- Swinging arm of a floor robot's left drive wheel; holds motor, gears and wheel. 100,000 a year.
- Datum: pivot axis (0, 0), x forward, y up; plane P is 1 mm outboard of the tyre.
- Motor on the pivot, inboard of P: Ø27.7 × 38, boss Ø10, M2.5 threads at y = ±8.
- Wheel Ø74 × 15 on a Ø6 axle at (55.9, 3.9). Its open, toothed side faces P, with a Ø62 rebate.
- Gear pins Ø3 at (20.4, 0.3) and (35.7, 13.7), both pressed into the lid. The first ends in the case's wall; round the second, the gear's Ø13.7 hub passes through the wall to the wheel's teeth. A lid, with the outboard bearing, closes the case 11.5 outboard of P, with three 2.2 thread-forming screws at (65, 15), (66.5, -6) and (6, 13.6).
- Inboard bearing: Ø32.4 saddle, 34 to 36 inboard of P.
- Spring: 16 N forward at (-10, 41).
- Travel 22° down, 2° up, ended by two edges 5.8 before and behind the pivot, 20 above it, 18 to 32 inboard of P.
- Worst load: 36 N at the wheel. Hair and grit outside, grease inside.

One piece has to keep the motor, the wheel, the inboard journal and the lid with its gear pins true to each other, so I mould it in PA6 with 30 % glass.

A sleeve round the motor doubles as the inboard journal, Ø32 at its end. Beside the tyre it grows to 17.2 mm radius, which leaves 56 - 37 - 17.2 = 1.8 mm to the tread. The gears lie in a tray with a 2 mm wall and a lapped rim for the lid. A 65 mm disc covers the wheel's teeth, and its lip runs in the rebate with 0.3 mm of radial gap, to keep hair out.

A fin on the sleeve leans back 10°, so that 22° down and 2° up become 12° to either side of upright. The stop's edge meets it 20.8 from the pivot, measured along the fin, and 4.7 from its root. With 36 N at the wheel it takes (36 × 56 - 16 × 41)/20.8 = 65 N. Over the 13 mm in contact, about 2.9 thick, that is 6 × 65 × 4.7/(13 × 2.9²) = 17 MPa at its root. The spring hooks into a notch in a 3 mm horn, which widens toward the case.

The part in FreeCAD (millimetres):

```python
"""Left gear case. z = 0 is plane P. The right case is built with z outboard and then mirrored, so on this one z points inboard."""

import FreeCAD as App
import Part
from FreeCAD import Vector
from math import acos, atan2, cos, degrees, dist, radians, sin, tan

RIB_DRAFT = 0.6
SMALL_PILOT = 1.75
SMALL_BOSS = 5.2
SIDES = (1, -1)  # above and below the pivot
RIM_D = 65
SHROUD_THICK = 1.8
SHROUD_LIP = (29.6, 30.7)
LIP_HEIGHT = 2.5
ARM_LENGTH, ARM_RISE, ARM_DROP, ARM_BUMP = 56, 4, 22, 2
CASE_X = 132.5
CASE_WALL = 2
CASE_SEAM = 11.5
MODULE, PINION_TEETH, GEAR_TEETH, LAST_TEETH, RING_TEETH, SHIFT = 0.8, 12, 39, 14, 70, 0.3
GEAR_CENTRES, RING_CENTRES = MODULE * (PINION_TEETH + GEAR_TEETH) / 2, MODULE * (RING_TEETH - LAST_TEETH) / 2
SECOND_GEAR_ANGLE = 154
GEAR_PIN = 3
AXLE_D = 6
JOURNAL_R = 16
BARREL_R = 17.2
JOURNAL_END = 96
CASE_LUG = (75, -3)
CASE_SCREWS = [(65, 15), (66.5, -6), (6, 13.6)]
HORN = (-10, 41)
HORN_THICK = 3
NECK = 4
FIN_R, FIN_THICK, FIN_END = 25, 3, 101.5  # stop fin
WELL_X = 115


def polar(r, angle, about=(0, 0)):
    return about[0] + r * cos(radians(angle)), about[1] + r * sin(radians(angle))


def press(d):
    """The interference of a moulded press fit: 1 % of its diameter."""
    return min(max(d / 100, 0.025), 0.09)


def tight(d):
    return d - press(d)


def bearing_of(a, b):
    return degrees(atan2(b[1] - a[1], b[0] - a[0]))


AXLE = polar(ARM_LENGTH, ARM_RISE)
SECOND_GEAR = polar(RING_CENTRES, SECOND_GEAR_ANGLE, AXLE)
FIRST_GEAR = polar(GEAR_CENTRES, bearing_of((0, 0), SECOND_GEAR) - degrees(acos(dist((0, 0), SECOND_GEAR) / 2 / GEAR_CENTRES)))
FIN_SWING = (ARM_DROP + ARM_BUMP) / 2


def narrowing(height, taper=RIB_DRAFT):
    return abs(height) * tan(radians(taper))


def disc(d, place, z0, z1):
    return Part.makeCylinder(d / 2, z1 - z0, Vector(place[0], place[1], z0))


def boss(d, place, z0, z1):
    """A round boss, true at z0 and drafted up to z1."""
    return Part.makeCone(d / 2, d / 2 - narrowing(z1 - z0), z1 - z0, Vector(place[0], place[1], z0))


def block(x0, x1, y0, y1, z0, z1, taper=RIB_DRAFT):
    """A rectangle, true at z0, carried on to z1 and narrowing on the way by taper."""
    wires = []
    for z, i in ((z0, 0), (z1, narrowing(z1 - z0, taper))):
        corners = [(x0 + i, y0 + i), (x1 - i, y0 + i), (x1 - i, y1 - i), (x0 + i, y1 - i), (x0 + i, y0 + i)]
        wires.append(Part.makePolygon([Vector(x, y, z) for x, y in corners]))
    return Part.makeLoft(wires, True, True)


def hull(circles, z):
    """The taut outline round circles (centre, radius), which are listed anticlockwise."""
    pairs = list(zip(circles, circles[1:] + circles[:1]))
    normals = [bearing_of(a, b) - degrees(acos((ra - rb) / dist(a, b))) for (a, ra), (b, rb) in pairs]
    edges = []
    for ((a, ra), (b, rb)), before, normal in zip(pairs, normals[-1:] + normals, normals):
        start = Vector(*polar(ra, before, a), z)
        middle = Vector(*polar(ra, before + (normal - before) % 360 / 2, a), z)
        end = Vector(*polar(ra, normal, a), z)
        edges.append(Part.Arc(start, middle, end).toShape())
        edges.append(Part.LineSegment(end, Vector(*polar(rb, normal, b), z)).toShape())
    return Part.Wire(edges)


def turned(*profile):
    """A profile of (radius, z) revolved about z."""
    points = [Vector(r, 0, z) for r, z in profile]
    face = Part.Face(Part.makePolygon(points + points[:1]))
    return face.revolve(Vector(0, 0, 0), Vector(0, 0, 1), 360)


def pilots(places, z, depth, d):
    """Drafted pilot holes with a lead-in, from the level z; a negative depth goes down."""
    way, r = 1 if depth > 0 else -1, d / 2 + 0.04
    hole = turned((0, 0), (r + 0.3, 0), (r, way * 0.3), (r - narrowing(depth), depth), (0, depth))
    return [hole.translated(Vector(x, y, z)) for x, y in places]


def case_plan(inset, z):
    gear = MODULE * (GEAR_TEETH / 2 + 1 - SHIFT) + 1 + CASE_WALL
    return hull([((0, 0), 13 - inset), (FIRST_GEAR, gear - inset), (AXLE, 21 - inset), (SECOND_GEAR, gear - inset)], z)


def spring_horn():
    hx, hy = HORN
    notch = [(hx - 2.2, hy + 1), (hx, hy + 1), (hx, hy - 1), (hx - 2.2, hy - 1)]
    corners = [(hx + 1, 8), (hx + 26, 18), (hx + NECK, hy - 5), (hx + NECK, hy + 3.5), (hx - 2.2, hy + 3.5)] + notch
    outline = Part.makePolygon([Vector(x, y, 0) for x, y in corners + corners[:1]])
    horn = Part.Face(outline).extrude(Vector(0, 0, HORN_THICK))
    for (x, y), r in zip(corners[2:5], (6, 1.5, 1)):
        middle = Vector(x, y, HORN_THICK / 2)
        horn = horn.makeFillet(r, [e for e in horn.Edges if e.CenterOfMass.distanceToPoint(middle) < 0.01])
    return horn


def make_right_gear_case():
    """The swinging arm: a tray for the gears, a shroud over the wheel's teeth, and a sleeve round the motor that is the arm's inboard journal."""
    sleeve_end, barrel_end = JOURNAL_END - CASE_X, WELL_X + 0.2 - CASE_X
    rim = CASE_SEAM + 1.2
    part = Part.makeLoft([case_plan(0, 0), case_plan(narrowing(CASE_SEAM), CASE_SEAM)], True, True)
    lap = Part.Face(case_plan(1.1, CASE_SEAM)).extrude(Vector(0, 0, 1.2))  # lapped joint
    lip = disc(2 * SHROUD_LIP[1], AXLE, -LIP_HEIGHT, 0).cut(disc(2 * SHROUD_LIP[0], AXLE, -LIP_HEIGHT, 0))
    for piece in (
        lap,
        disc(2 * BARREL_R, (0, 0), 0, CASE_WALL),
        boss(6, CASE_LUG, 0, CASE_SEAM),
        disc(RIM_D, AXLE, 0, SHROUD_THICK),
        lip,
        spring_horn(),
    ):
        part = part.fuse(piece).removeSplitter()
    inset = CASE_WALL + 0.1
    part = part.cut(Part.makeLoft([case_plan(inset + narrowing(rim - CASE_WALL), CASE_WALL), case_plan(inset, rim)], True, True))
    bosses = [boss(11, AXLE, CASE_WALL, CASE_SEAM)] + [boss(SMALL_BOSS, place, CASE_WALL, CASE_SEAM) for place in CASE_SCREWS]
    for piece in bosses:
        part = part.fuse(piece).removeSplitter()

    # Barrel, journal and stop fin
    barrel = turned((13.95, 0), (BARREL_R, 0), (BARREL_R - 0.2, barrel_end), (JOURNAL_R + 0.2, barrel_end), (JOURNAL_R, sleeve_end + 0.4), (JOURNAL_R - 0.4, sleeve_end), (14.35, sleeve_end))
    fin = block(-FIN_THICK / 2 - 0.2, FIN_THICK / 2 + 0.2, 15, FIN_R, 0, FIN_END - CASE_X)
    fin.rotate(Vector(0, 0, 0), Vector(0, 0, 1), FIN_SWING - ARM_BUMP)
    for piece in (barrel, fin, barrel_frame()):
        part = part.fuse(piece).removeSplitter()

    # Holes
    holes = [disc(10.2, (0, 0), 0, CASE_WALL)]
    holes += [disc(2.8, place, 0, CASE_WALL) for place in motor_holes(WHEEL_MOTOR)]
    holes.append(disc(14.1, SECOND_GEAR, 0, CASE_WALL))
    holes.append(disc(GEAR_PIN + 0.1, FIRST_GEAR, CASE_WALL / 2, CASE_WALL))  # blind, so that the pin is shut in
    bore = turned((0, 0), (AXLE_D / 2 + 0.4, 0), (tight(AXLE_D) / 2, 0.5), (tight(AXLE_D) / 2, CASE_SEAM), (0, CASE_SEAM))
    holes.append(bore.translated(Vector(*AXLE, 0)))
    holes += pilots(CASE_SCREWS, CASE_SEAM, -9.5, SMALL_PILOT)
    for hole in holes:
        part = part.cut(hole)
    return part.removeSplitter()


def barrel_frame():
    """The ribbed frame under the barrel."""
    body = block(-11.5, 13, -15, 0, 8, 18.4)
    body = body.cut(block(-10.1, 11.6, -13.6, -1.4, 8, 18.4, -RIB_DRAFT))
    body = body.fuse(block(7.5, 12.5, -8.15, -6.85, 8, 18.4)).removeSplitter()
    body.rotate(Vector(0, 0, 0), Vector(1, 0, 0), 90)  # drawn upright, turned to point down along -y
    return body.cut(disc(2 * BARREL_R - 2, (0, 0), -20, 1))


def make_left_gear_case():
    return make_right_gear_case().mirror(Vector(0, 0, 0), Vector(0, 0, 1))


def motor_holes(motor, centre=(0, 0)):
    return [(centre[0], centre[1] + way * motor[7] / 2) for way in SIDES]


WHEEL_MOTOR = (27.7, 38, 10, 2, 2.3, CASE_SEAM, 2.5, 16, 7)

result = make_left_gear_case()
Part.show(result)
```
